In a fogging head, blower air must enter the space above a pool of peroxide disinfectant, and the pool must be refilled from the top, both through the middle of the reservoir. Heights are from the deck below, which has a 24 mm air hole and four M4 screws from beneath on an 18 mm radius. The reservoir's floor, 2.5 mm thick with a 50 mm hole, lies 5 mm up between two 6 mm silicone pads, 64 mm across, each to be squeezed to 5 mm. Liquid stands 44.5 mm up when full and 71.5 at the overflow. A dome with a 37 mm hole rests 148.5 mm up, held by a 7 mm nut, and a filler cap screws on above; both are M36 x 1.5. 300 a year.

One column does four jobs: air duct, filler, seal and dome support. Polypropylene resists the peroxide, and at this number turning from bar beats a mould.

The body is 48 mm across with a 24 mm bore, so the foot has a 12 mm wall for its M4 threads. A web 8.5 mm thick divides the bore. Below it, air leaves by three 14 mm ports, whose lower edges are 78 mm up, 6.5 mm above the overflow. Above it, three more ports let the poured liquid out, turned 60 degrees from the air ports.

A 64 mm collar starts 12.5 mm up. With the foot screwed hard to the deck, it squeezes both pads by exactly 1 mm. The shoulder at 148.5 mm carries the dome, and 21.5 mm of M36 end takes nut and cap.

The model, in build123d:

```python
"""Air riser. Air comes up its lower half and out over the liquid; disinfectant is poured down its upper half."""

import math
from build123d import *

WALL = 2.5  # formed covers
NECK_TOP = 1548
DOME_TOP = 1792
THICK_PLATE = 6.35
PITCH = {3: 0.5, 4: 0.7, 5: 0.8, 6: 1, 8: 1.25, 12: 1.75}
BOARD_T = 1.6
HEAD_POSTS = (15, 25, 40)
FOG_BOARD_Z = NECK_TOP + WALL + HEAD_POSTS[0]
DRIP_Z = FOG_BOARD_Z + BOARD_T + HEAD_POSTS[1]
HEAD_DECK_Z = DRIP_Z + WALL + HEAD_POSTS[2]
SEAT_T = 5
RISER_D = 48
RISER_THREAD = 36
RISER_BORE = 24
RISER_TOP = 1811
RISER_COLLAR_D = 64
RISER_COLLAR = 6
RISER_HOLES = 18
AIR_PORT_Z, FILL_PORT_Z, RISER_PORT_D = 1726, 1756, 14


def sind(angle):
    return math.sin(math.radians(angle))


def tand(angle):
    return math.tan(math.radians(angle))


def at(bearing, radius=0, z=0, across=0):
    """A place round the riser's axis; its own -y points outward."""
    return Rot(0, 0, bearing) * Pos(across, -radius, z)


def xy(bearing, radius, across=0):
    spot = at(bearing, radius, 0, across).position
    return (spot.X, spot.Y)


OUT = Rot(90, 0, 0)
DOWN = Rot(180, 0, 0)
DOWN_FROM = (Align.CENTER, Align.CENTER, Align.MAX)


def outline(points, plane=Plane.XY):
    """A face inside the corners (u, v) or (u, v, radius)."""
    spots, ends = [Vector(p[0], p[1]) for p in points], []
    for k, spot in enumerate(spots):
        radius = points[k][2] if len(points[k]) > 2 else 0
        back, on = (spots[k - 1] - spot).normalized(), (spots[(k + 1) % len(spots)] - spot).normalized()
        half = back.get_angle(on) / 2
        reach = radius / tand(half) if radius else 0
        crest = spot + (back + on).normalized() * (radius / sind(half) - radius) if radius else None
        ends.append((spot + back * reach, crest, spot + on * reach))
    edges = []
    for (first, crest, last), following in zip(ends, ends[1:] + ends[:1]):
        if crest is not None:
            edges.append(Edge.make_three_point_arc(first, crest, last))
        if (following[0] - last).length > 1e-6:
            edges.append(Edge.make_line(last, following[0]))
    face = Face(Wire(edges))
    return plane * (face if face.normal_at().Z > 0 else -face)


def bore(d, depth):
    """A plain hole down from each active location."""
    Cylinder(d / 2, depth, align=DOWN_FROM, mode=Mode.SUBTRACT)


def tapped(d, depth):
    """A blind thread, drilled three pitches deeper."""
    bore(d, depth)
    bore(d - PITCH[d], depth + 3 * PITCH[d])


RISER_SCREWS = [xy(b, RISER_HOLES) for b in (0, 90, 180, 270)]
RISER_Z = HEAD_DECK_Z + THICK_PLATE
RISER_SEAT = 2 * SEAT_T + WALL  # with its foot screwed down on the deck, its collar squeezes both pads by a sixth
RISER_SHOULDER, RISER_L = DOME_TOP - WALL - RISER_Z, RISER_TOP - RISER_Z
RISER_WEB = (AIR_PORT_Z + 14 - RISER_Z, FILL_PORT_Z - 7.5 - RISER_Z)

thread, body, hole, collar = RISER_THREAD / 2, RISER_D / 2, RISER_BORE / 2, RISER_COLLAR_D / 2
with BuildPart() as riser:
    revolve(outline([(hole, 0), (body - 0.5, 0), (body, 0.5), (body, RISER_SEAT), (collar, RISER_SEAT), (collar, RISER_SEAT + RISER_COLLAR), (body, RISER_SEAT + RISER_COLLAR), (body, RISER_SHOULDER),
                     (thread, RISER_SHOULDER), (thread, RISER_L - 1), (thread - 1, RISER_L), (hole, RISER_L), (hole, RISER_WEB[1]), (0, RISER_WEB[1]), (0, RISER_WEB[0]), (hole, RISER_WEB[0])], Plane.XZ), Axis.Z)
    with Locations([Pos(spot) * DOWN for spot in RISER_SCREWS]):
        tapped(4, 21)
    with Locations([at(first + b, body, z - RISER_Z) * OUT for z, first in ((AIR_PORT_Z, 90), (FILL_PORT_Z, 30)) for b in (0, 120, 240)]):
        bore(RISER_PORT_D, body - 8)

result = riser.part
```
